Behind the steered nose leg of a 60 kg aircraft stands a bulkhead that holds the leg and ties two floors to the shell. Heights are from the ground and widths from the centre line. Inside the shell the section is an oval: half width 123 at height 432, roof at 625, belly at 309 mm. That is at the frame's front face; 6 mm further aft the shell is 1 mm wider on each side and 1.5 mm higher at the roof.

Two bearing blocks bolt to its front face with M5 screws at ±18, at heights 338 and 408. In a hard landing the upper pair is pulled forward with 1.7 kN. A 6 mm floor behind has 24 mm tenons at ±45, its underside at 326. A 9 mm tray ahead has 24 mm tenons at ±60, its underside at 402.6. Leads cross within ±60, between heights 465 and 495. Thirty a year.

It is a flat piece with many accurate slots, so it is laser-cut from 6 mm plywood and bonded in by its edge. The laser cuts that edge square while the shell widens aft, so the gap for glue grows from 0.1 mm at the front face to 1.1 mm at the sides and 1.5 mm at the roof behind. Epoxy thickened with filler closes it; thin glue would hold only the front of the edge.

The mortises are 0.2 mm larger than the tenons each way, for glue, and they set both floors square to the frame. The upper screws lie within the height of the tray, so the leg's pull goes almost straight into it and hardly bends the frame. Each screw takes 0.85 kN. Under a 15 mm washer that presses the wood with 850 / 153 = 5.6 MPa. The screw holes are 5.5 mm.

Above the tray the frame only holds the shell's shape. A window of 170 × 130 mm, centred at height 512, saves weight there and passes the leads. Its 45 mm corner radii avoid sharp corners in the plywood.

The part in build123d (millimetres):

```python
"""Nose frame."""

import math
from build123d import *

SIDES = (1, -1)  # right, left
BOND = 0.1
PLY = 6
THICK_PLY = 9
LIGHT_PLY = 4
TENON = 24
HULL_END, HULL_HALF, HULL_TOP, HULL_BOTTOM, SEAM = 1725, 143, 674, 304, 432
WALL = 2
DRAFT = 1.5
LEAN = math.tan(math.radians(DRAFT))
NOSE, NOSE_PLAN, NOSE_BELLY, NOSE_FULL = 700, 490, 320, 2.5  # lengths over which top, sides and belly fair in, and how full they are
TOP_R, BELLY_R = 35, 55
FRAME_X, FRAME_T = (250, 780, 1040, 1282, 1398, HULL_END - THICK_PLY), (PLY, LIGHT_PLY, LIGHT_PLY, PLY, LIGHT_PLY, THICK_PLY)
BAYS = [(x + thickness, behind) for x, thickness, behind in zip(FRAME_X, FRAME_T, FRAME_X[1:])]  # equipment, payload, main tank, auxiliary tank, parachute
FLOORS = ((326, PLY, 45, 80), (323, THICK_PLY, 35, 80), (318, LIGHT_PLY, 35, 25), (340, LIGHT_PLY, 25, 25), (456, PLY, 35, 80))  # of each bay: z, thickness, y of the front and of the rear tenons
TRAY_TENONS = 60
STRINGER_X, STRINGER_W = 495, 20
STAY = (24, 4)
WING_X, WING_Z, DIHEDRAL = 1068, 562, 4
ROOT = (HULL_HALF - LEAN * (WING_Z - SEAM)) / (math.cos(math.radians(DIHEDRAL)) + LEAN * math.sin(math.radians(DIHEDRAL)))
INCIDENCE = (262, 13)
ARM_TOP = 16.4
STRUT_Z = (110, 428)
STRUT_BLOCK = (50, 50, 16)
STRUT_BLOCK_Z = (330, 416)
STRUT_BLOCK_SCREW = 18
NOSE_DECK = STRUT_Z[1] - ARM_TOP
NOSE_TRAY_Z = NOSE_DECK - THICK_PLY


def fair(x, length, fullness=2):
    return (1 - (1 - min(x / length, 1)) ** 2) ** (1 / fullness)


def half_outline(x, half, mid, high, ry, rz):
    """Side, corner, roof, corner and side of a section above mid (below it, if high is negative)."""
    up, high, pull = math.copysign(1, high), abs(high), 0.45
    poles = [(half - LEAN * z, z) for z in (0, high - rz, high - pull * rz)] + [(half - LEAN * high - f * ry, high) for f in (pull, 1)]
    p = [Vector(x, y, mid + up * z) for y, z in poles] + [Vector(x, -y, mid + up * z) for y, z in reversed(poles)]
    return [Edge.make_line(*p[:2]), Edge.make_bezier(*p[1:5]), Edge.make_line(*p[4:6]), Edge.make_bezier(*p[5:9]), Edge.make_line(*p[8:])]


def hull_edges(x, up, inset):
    """Half a section of the fuselage, inset from its outside: an oval at the nose, a round-cornered box further aft."""
    full, length, radius = (HULL_TOP - SEAM, NOSE, TOP_R) if up > 0 else (SEAM - HULL_BOTTOM, NOSE_BELLY, BELLY_R)
    x_in, full, radius, widest = x - inset, full - inset, radius - inset, HULL_HALF - inset
    half, high, boxy = widest * fair(x_in, NOSE_PLAN - inset), full * fair(x_in, length - inset, NOSE_FULL), fair(x_in, NOSE - inset, 1)
    return half_outline(x, half, SEAM, up * high, half * (0.85 + (radius / widest - 0.85) * boxy), high * (0.85 + (radius / full - 0.85) * boxy))


def on_side(side, x, z, depth=0):
    """On the upper shell's flat side, z out of it."""
    return Plane((x, side * (HULL_HALF - LEAN * (z - SEAM)), z), x_dir=(1, 0, 0), z_dir=(0, side, LEAN)).location * Pos(0, 0, -depth)


def frame_face(x):
    """The inside of the fuselage at x, laid flat as (y, z)."""
    return Plane.YZ.offset(x).to_local_coords(Face(Wire(hull_edges(x, 1, WALL + BOND) + hull_edges(x, -1, WALL + BOND))))


WING = {s: Pos(WING_X, 0, WING_Z) * Rot(s * DIHEDRAL, 0, 0) for s in SIDES}
INCIDENCE_AT = {s: WING[s] * Pos(INCIDENCE[0], s * ROOT, INCIDENCE[1]) * Rot(-90 * s, 0, 0) for s in SIDES}  # on the fuselage's side, z outward along the pin
STAY_AT = {s: on_side(s, INCIDENCE_AT[s].position.X, INCIDENCE_AT[s].position.Z, WALL + BOND) for s in SIDES}
STRUT_SCREWS = [(s * STRUT_BLOCK_SCREW, z + way * STRUT_BLOCK[2] / 2) for z, way in zip(STRUT_BLOCK_Z, (1, -1)) for s in SIDES]
index = 0
windows = [(0, 512, 170, 130, 45)]
holes = [(y, z, 5.5) for y, z in STRUT_SCREWS]

mortises = [(row[2 + (bay < index)], *row[:2]) for bay, row in enumerate(FLOORS) if index - bay in (0, 1)]
with BuildPart() as part:
    with BuildSketch():
        add(frame_face(FRAME_X[index]))
        for y, z, high in mortises + [(TRAY_TENONS, NOSE_TRAY_Z, THICK_PLY)] * (index == 0):
            with Locations(*[(s * y, z + high / 2) for s in SIDES]):
                Rectangle(TENON + 2 * BOND, high + (4 if FRAME_T[index] > high else 2) * BOND, mode=Mode.SUBTRACT)
        if STRINGER_X < FRAME_X[index] < FRAME_X[-1]:
            with Locations(*[(s * (HULL_HALF - WALL), SEAM) for s in SIDES]):
                Rectangle(2 * (PLY + 0.4), STRINGER_W + 2 * BOND, mode=Mode.SUBTRACT)
        if BAYS[3][0] - PLY <= FRAME_X[index] < BAYS[4][0]:
            with Locations(*[Pos(STAY_AT[s].position.Y, STAY_AT[s].position.Z) * Rot(0, 0, s * DRAFT) for s in SIDES]):
                Rectangle(2 * (STAY[1] + BOND), STAY[0] + BOND, mode=Mode.SUBTRACT)
        for y, z, width, high, radius in windows:
            with Locations((y, z)):
                RectangleRounded(width, high, radius, mode=Mode.SUBTRACT) if radius else Rectangle(width, high, mode=Mode.SUBTRACT)
        for y, z, d in holes:
            with Locations((y, z)):
                Circle(d / 2, mode=Mode.SUBTRACT)
    extrude(amount=FRAME_T[index])

result = part.part
```
